Lower half of a drone's removable battery case. Datum: bay floor under the drone's centre; x forward, z up; mm.

- Contents: pouch cell 40 × 25 × 8, which may swell by 0.7 in height, and ahead of it a protection board 7.4 × 24.2 × 0.8 with its underside at z 2.6.
- Bay: 27.9 between rails, entered from the rear. Two stops meet the front at x 19.55, y ±8.5. The case may reach back to x -31.
- A lid 1.0 thick is welded on top. Clear height with lid: 11.0.
- Three contact blades, 0.5 × 2.4, pitch 2.5, centred at z 5.4, enter through the front.
- A sprung catch in the floor, 2.8 wide, rises 0.9. Its front flank slopes 45° down to x 14.6, z -0.2 and must hold the case.
- Nothing may poke the cell through the floor.
- Fire: self-extinguishing material.
- 50,000 yearly.

Around a lithium cell the plastic has to put itself out, so this is flame-retardant PC-ABS. It is injection moulded as an open box, with one slide for the contact window.

Floor and side walls are 1 mm thick, and the front wall, which meets the stops, is 1.2 mm. Outside it is 27.6 mm wide, leaving 0.15 mm a side. The last 7.5 mm narrow by 0.6 mm a side, so that the nose finds the rails. The rim is at z 9.8. With the cell taped down 0.1 mm above the floor, 0.7 mm stays free over it.

Through an open hole for the catch, a pin could reach the cell. So the recess is closed by a raised 1 mm shell, and it lies ahead of the cell, under the protection board. Its front wall has the catch's 45° slope. Two side ledges carry the board above it. Inner edges of the floor are rounded to 0.5 mm.

The part in CadQuery (millimetres):

```python
"""Battery tray. The bay's floor, z 0 in the brief, lies at z 10.3 here; x and y are the same."""

import math
import cadquery as cq

WALL = 1.0
DRAFT = math.tan(math.radians(0.6))
CORNER_R = WALL / 2  # inside the case
PLAY = 0.1
Z = cq.Vector(0, 0, 1)
DECK_TOP = 10.3
TONGUE_TIP = 14.6
TONGUE_DROP = 0.2
CATCH_W, CATCH_H, CATCH_LAND, CATCH_HOLD, CATCH_LEAD = 2.8, 0.9, 0.5, 45, 35  # its flanks in degrees; it lets go at 7 to 12 N
PACK_BACK, PACK_FRONT, PACK_Y, PACK_H, PACK_WALL = -30.8, 19.55, 13.8, 10.8, 1.0
PACK_NOSE = 1.2  # the front wall bears on the stops
PACK_TAPER = (7.5, 0.6)
PACK_TOP = DECK_TOP + PACK_H
GUARD_X, GUARD, GUARD_Z = 14.5, (7.4, 24.2, 0.8), 12.9  # the cell's protection board
CONTACT_PITCH = 2.5
CONTACT_Z = 15.7


def whole(half):
    """A symmetric outline from its left half."""
    return [*half, *((x, -y) for x, y in reversed(half))]


def grown(outline, by):
    """The outline with every side moved outward."""
    corners = [cq.Vector(x, y) for x, y in outline]
    turn = math.copysign(1, sum(a.cross(b).z for a, b in zip(corners, corners[1:] + corners[:1])))
    normals = [(b - a).normalized().cross(Z) * turn for a, b in zip(corners, corners[1:] + corners[:1])]
    moved = [p + (m + n) * (by / (1 + m.dot(n))) for p, m, n in zip(corners, normals[-1:] + normals, normals)]
    return [(p.x, p.y) for p in moved]


def catch_profile():
    """The battery's catch, in x and z: from the foot of its lead-in, over its top, to the foot of the flank that holds."""
    foot, top = DECK_TOP - TONGUE_DROP, DECK_TOP + CATCH_H
    hold, lead = ((top - foot) / math.tan(math.radians(angle)) for angle in (CATCH_HOLD, CATCH_LEAD))
    return [(TONGUE_TIP - hold - CATCH_LAND - lead, foot), (TONGUE_TIP - hold - CATCH_LAND, top), (TONGUE_TIP - hold, top), (TONGUE_TIP, foot)]


def pack_outline(inset):
    """The case narrows toward its nose; from the wall's inner face on, the front is set further in."""
    (long, inward), front = PACK_TAPER, PACK_FRONT - (PACK_NOSE - PACK_WALL) * (inset >= PACK_WALL)
    return grown(whole([(PACK_BACK, PACK_Y), (PACK_FRONT - long, PACK_Y), (front, PACK_Y - inward)])[::-1], -inset)


def pack_plan(z, inset):
    """The case's outline at height z, with its four corners rounded."""
    outline = pack_outline(inset)
    plan = (
        cq.Sketch()
        .polygon(outline + outline[:1])
        .vertices("<X or >X")
        .fillet(max(1.3 - inset, CORNER_R + PLAY))
        .reset()
    )
    return plan.moved(cq.Location(cq.Vector(0, 0, z)))


def tray_room():
    lean = DRAFT * (PACK_H - PACK_WALL)
    return (
        cq.Workplane("XY")
        .placeSketch(pack_plan(DECK_TOP + PACK_WALL, PACK_WALL + lean), pack_plan(PACK_TOP - PACK_WALL, PACK_WALL))
        .loft(ruled=True)
        .faces("<Z")
        .edges()
        .fillet(CORNER_R)
    )


def contact_window(reach=22):
    back = PACK_FRONT - PACK_NOSE - 0.1
    return cq.Workplane("XY", origin=(back, 0, CONTACT_Z)).box(
        reach - back, 2 * (CONTACT_PITCH + 1), 2 * 1.45, centered=(False, True, True)
    )


def catch_recess(margin=0.0):
    """A blind recess in the floor, ahead of the cell; its front wall lies on the catch's flank."""
    (back, foot), _, (_, top), (front, _) = catch_profile()
    run = (top + PLAY - foot) / math.tan(math.radians(CATCH_HOLD))
    profile = [(back + PLAY, foot), (back + 0.5, top + PLAY), (front - run, top + PLAY), (front, foot)]
    return cq.Workplane("XZ").polyline(grown(profile, margin)).close().extrude(CATCH_W / 2 + 0.3 + margin, both=True)


room = tray_room()
tray = (
    cq.Workplane("XY")
    .placeSketch(pack_plan(DECK_TOP, DRAFT * (PACK_H - PACK_WALL)), pack_plan(PACK_TOP - PACK_WALL, 0))
    .loft(ruled=True)
    .cut(room)
)

# Ledges for the protection board, a window for the contacts, and a closed recess for the catch
ledge_y = GUARD[1] / 2 - 0.6
ledge = cq.Workplane("XY", origin=(GUARD_X, ledge_y, DECK_TOP + 0.5)).box(
    6, PACK_Y - 0.8 - ledge_y, GUARD_Z - DECK_TOP - 0.5, centered=(True, False, False)
)
tray = tray.union(ledge).union(ledge.mirror("XZ"))
tray = tray.union(catch_recess(PACK_WALL).intersect(room))
tray = tray.cut(contact_window()).cut(catch_recess())

result = tray
```
